Below its blades, a turbopump's rotor ends in a smooth skirt. Your part surrounds the skirt and uses its drag to push the gas on to the outlet, where the pressure is 200 Pa.

All heights are from the base's top face. The base has a Ø262 bore with a floor at -76, where the outlet opens sideways, and six M5 threads on Ø279, first at 0°. Around them stands a wall of Ø314.

The skirt is Ø230 from +6 to -66 and narrows above that to Ø208 at +12. The last blade row passes at +15. Seen from above the rotor turns clockwise, at 22,020 rpm. Its radius grows by 0.3 mm with speed and 0.2 mm with heat, and it can drop 0.15 mm sideways. They must never touch.

The skirt radiates heat at up to 110 °C, which should reach the base. The gas is corrosive. We make 400 pumps a year.

Gas leaks back through the gap to the skirt, so the gap is as small as safety allows. A Ø232 bore gives 1.0 mm at rest. Speed, heat and a landing take 0.3 + 0.2 + 0.15, which leaves 0.35 mm.

Eight helical grooves, 15 mm high and 3.5 mm deep, carry the gas. Their lead is 176 mm, so 176 / 8 - 15 = 7 mm of land stays between them. They descend clockwise, the way the skirt moves, so its drag drives the gas down. They are open at both ends, for the gas and for the tool.

The sleeve ends at -66, which leaves a 10 mm channel above the base's floor. Its top at +10 stays 5 mm below the blades. A 6 mm flange takes the six screws, and the Ø261.9 outside centres it in the base.

It is turned from 6061-T6, which conducts the skirt's heat to the base. Black nickel absorbs that heat and resists the gas.

CAD program (build123d, mm):

```python
"""Drag stator."""

from math import cos, radians, sin
from build123d import *

CHANNEL_R = 131
SKIRT_R, SKIRT_GAP = 115, 1  # speed takes 0.3 of the gap and heat 0.2
DRAG_UNDER, DRAG_T, DRAG_R, DRAG_CIRCLE, DRAG_SCREWS, DRAG_FLANGE = -66, 10, 147, 279, 6, 6
DRAG_STARTS, DRAG_LEAD, DRAG_WIDTH, DRAG_DEPTH = 8, 176, 15, 3.5


def polar(r, angle, z=0):
    return Vector(r * cos(radians(angle)), r * sin(radians(angle)), z)


def circle(d, n, z=0, start=0):
    return [Pos(polar(d / 2, start + k * 360 / n, z)) for k in range(n)]


def turned(*points, mode=Mode.ADD):
    """Revolves an outline of (radius, z) or (radius, z, fillet) about z."""
    with BuildSketch(Plane.XZ) as outline:
        Polygon(*[p[:2] for p in points], align=None)
        for r, z, radius in (p for p in points if len(p) == 3):
            fillet(outline.vertices().sort_by_distance((r, z, 0))[0], radius)
    revolve(outline.sketch, Axis.Z, mode=mode)


def drill(places, d, depth):
    """Holes that run down the -z of each place."""
    with Locations(*places):
        Cylinder(d / 2, depth, align=(Align.CENTER, Align.CENTER, Align.MAX), mode=Mode.SUBTRACT)


def drag_blank():
    with BuildPart() as piece:
        turned((SKIRT_R + SKIRT_GAP, DRAG_UNDER), (CHANNEL_R - 1, DRAG_UNDER), (CHANNEL_R - 0.05, DRAG_UNDER + 2), (CHANNEL_R - 0.05, 0),
               (DRAG_R, 0), (DRAG_R, DRAG_FLANGE), (CHANNEL_R, DRAG_FLANGE), (CHANNEL_R, DRAG_T), (SKIRT_R + SKIRT_GAP, DRAG_T))
    return piece.part


bore, start = SKIRT_R + SKIRT_GAP, DRAG_UNDER - DRAG_WIDTH - 1
with BuildPart() as groove:
    with BuildLine():
        Helix(DRAG_LEAD, DRAG_T + 1 - start, bore, center=(0, 0, start))
    with BuildSketch(Plane.XZ), Locations((bore - 1, start)):
        Rectangle(DRAG_DEPTH + 1, DRAG_WIDTH, align=Align.MIN)
    sweep(is_frenet=True)
with BuildPart() as piece:
    add(drag_blank())
    with PolarLocations(0, DRAG_STARTS):
        add(groove.part, mode=Mode.SUBTRACT)
    drill(circle(DRAG_CIRCLE, DRAG_SCREWS, DRAG_FLANGE), 5.5, DRAG_FLANGE)

result = piece.part
```
